A gas balancer's eye swings on a pin that stands out from a robot's arm. Something must keep the eye from walking off the pin's free end.

- Pin: 40 mm across, its end flat with a 1 mm chamfer, with a 17.5 mm hole through the middle.
- Eye: bore 40 mm, 84 mm outside, 44 mm wide. The pin's end stands 0.5 mm beyond it.
- An M16 cap screw with a 24 mm head passes through the pin into the arm and clamps whatever lies on the pin's end.
- The eye turns about 105° at each full swing of the arm and must stay free. Its 29 kN push acts square to the pin.
- Indoor plant with cement dust.
- 200 pieces a year.

The washer rests on the pin's end and not on the eye, so the screw can be fully tightened while the eye keeps its 0.5 mm of play. The eye's push is square to the pin, so only stray side forces reach the washer.

An outside diameter of 54 mm covers the eye's face by (54 − 40) / 2 = 7 mm all round. The hole is 17.5 mm, like the pin's, and the thickness is 6 mm.

It is turned from C45 bar, parted off and faced, which needs no tool of its own. The outer edges have 0.5 mm chamfers. Blackening protects it indoors without building up a layer under the screw head.

The model, in build123d:

```python
"""Crank washer."""

import math
from collections import namedtuple
from build123d import *

WAYS = {"+X": (1, 0, 0), "-X": (-1, 0, 0), "+Y": (0, 1, 0), "-Y": (0, -1, 0), "+Z": (0, 0, 1), "-Z": (0, 0, -1)}
PITCH = {3: 0.5, 4: 0.7, 5: 0.8, 6: 1, 8: 1.25, 10: 1.5, 12: 1.75, 14: 2, 16: 2, 20: 2.5}
CLEARANCE = {3: 3.4, 4: 4.5, 5: 5.5, 6: 6.6, 8: 9, 10: 11, 12: 13.5, 16: 17.5, 20: 22}
STOCK = 3
LEAD = 0.8
Facing = namedtuple("Facing", "way level at d stock", defaults=[STOCK])
Seat = namedtuple("Seat", "way level at d depth lead", defaults=[LEAD])
Slot = namedtuple("Slot", "way level ends width depth lead", defaults=[0.5])
CENTRE = (0, 0)


def sign(way):
    return 1 if way[0] == "+" else -1


def spot(way, at, level):
    return Vector({"X": (level, *at), "Y": (at[0], level, at[1]), "Z": (*at, level)}[way[1]])


def mouth(way, at, level):
    return Plane(spot(way, at, level), x_dir=(0, 1, 0) if way[1] == "X" else (1, 0, 0), z_dir=WAYS[way]).location


def mouths(holes, lift=0):
    return [mouth(holes.way, at, holes.level + sign(holes.way) * lift) for at in holes.points]


WASHER = 42
WASHER_THICK = 5
CRANK_WASHER = 54
CRANK_WASHER_THICK = 6


def turned(profile):
    """A solid of revolution about Z from points (r, z)."""
    return Solid.revolve(Face(Wire.make_polygon([(r, 0, z) for r, z in profile])), 360, Axis.Z)


def ring_profile(bore, outside, z0, z1, edge=0.0):
    a, b = bore / 2, outside / 2
    if not edge:
        return [(a, z0), (b, z0), (b, z1), (a, z1)]
    return [(a + edge, z0), (b - edge, z0), (b, z0 + edge), (b, z1 - edge), (b - edge, z1), (a + edge, z1), (a, z1 - edge), (a, z0 + edge)]


def belt(circles):
    """The outline that runs anticlockwise round circles (x, y, r); a negative r is a hollow curve."""
    pairs = list(zip(circles, circles[1:] + circles[:1]))
    heads = [math.atan2(b[1] - a[1], b[0] - a[0]) - math.asin((b[2] - a[2]) / math.dist(a[:2], b[:2])) for a, b in pairs]
    edges = []

    def on(c, head):
        return c[0] + c[2] * math.sin(head), c[1] - c[2] * math.cos(head)

    for k, (a, b) in enumerate(pairs):
        come, go = heads[k - 1], heads[k]
        turn = (go - come) % math.tau if a[2] > 0 else -((come - go) % math.tau)
        edges += [Edge.make_three_point_arc(on(a, come), on(a, come + turn / 2), on(a, go)), Edge.make_line(on(a, go), on(b, go))]
    return Face(Wire(edges))


def groove(ends, width):
    return belt([(*at, width / 2) for at in ends])


def hole_profile(holes):
    r, depth = holes.d / 2, holes.depth
    if holes.kind == "tap":
        core, end = r - PITCH[holes.d] / 2, depth + 2 * PITCH[holes.d]
        return [(0, STOCK), (r, STOCK), (r, -depth), (core, -depth), (core, -end), (0, -end)]
    if holes.kind == "ream":
        return [(0, STOCK), (r, STOCK), (r, -depth), (r - 0.15, -depth), (r - 0.15, -depth - 1), (0, -depth - 1)]
    if holes.kind == "sink":  # for ISO 10642 heads
        rim, r = 1.12 * holes.d + 0.1, CLEARANCE[holes.d] / 2
        return [(0, 1), (rim, 1), (rim, 0), (r, r - rim), (r, -depth), (0, -depth)]
    return [(0, STOCK), (r, STOCK), (r, -depth), (0, -depth - 0.6 * r * ("point" in holes.kind))]


def slot_outline(slot, lift=0, wider=0):
    """A slot's outline in the piece, that far above its mouth and that much wider all round."""
    a, b = (spot(slot.way, at, slot.level + sign(slot.way) * lift) for at in slot.ends)
    return Plane(a, x_dir=b - a, z_dir=WAYS[slot.way]) * groove([CENTRE, ((b - a).length, 0)], slot.width + 2 * wider)


def machine(*features):
    """Cuts facings, seats, slots and holes from the piece that is being built."""
    cutters = []
    for f in features:
        if isinstance(f, Facing):
            cutters.append(mouth(f.way, f.at, f.level) * Solid.make_cylinder(f.d / 2, f.stock + 1))
        elif isinstance(f, Seat):
            r = f.d / 2
            rim = [(r + f.lead, 0.5), (r + f.lead, 0), (r, -f.lead)] if f.lead else [(r, 0.5)]
            cutters.append(mouth(f.way, f.at, f.level) * turned([(0, 0.5), *rim, (r, -f.depth), (0, -f.depth)]))
        elif isinstance(f, Slot):
            levels = [(0.5, f.lead), (0, f.lead), (-f.lead, 0), (-f.depth, 0)]
            cutters.append(Solid.make_loft([slot_outline(f, z, wider).outer_wire() for z, wider in levels], ruled=True))
        else:
            cutter = turned(hole_profile(f))
            cutters += [place * cutter for place in mouths(f)]
    add(cutters, mode=Mode.SUBTRACT)


def revolved(profile, *features, coves=()):
    """coves: inside corners of the profile, each with its radius."""
    with BuildPart() as piece:
        with BuildSketch(Plane.XZ) as section:
            Polygon(*profile, align=None)
            for at, radius in coves:
                fillet(section.vertices().sort_by_distance(at)[0], radius)
        revolve(axis=Axis.Z)
        if features:
            machine(*features)
    return piece.part


END_WASHER, CRANK_END = ([(bore / 2, 0), *ring_profile(bore, d, 0, thick, 0.5)[1:5], (bore / 2, thick)]
                         for bore, d, thick in ((CLEARANCE[10], WASHER, WASHER_THICK), (CLEARANCE[16], CRANK_WASHER, CRANK_WASHER_THICK)))


def on(place, holes, lift=0):
    return [place * at for at in mouths(holes, lift)]


result = revolved(CRANK_END)
```
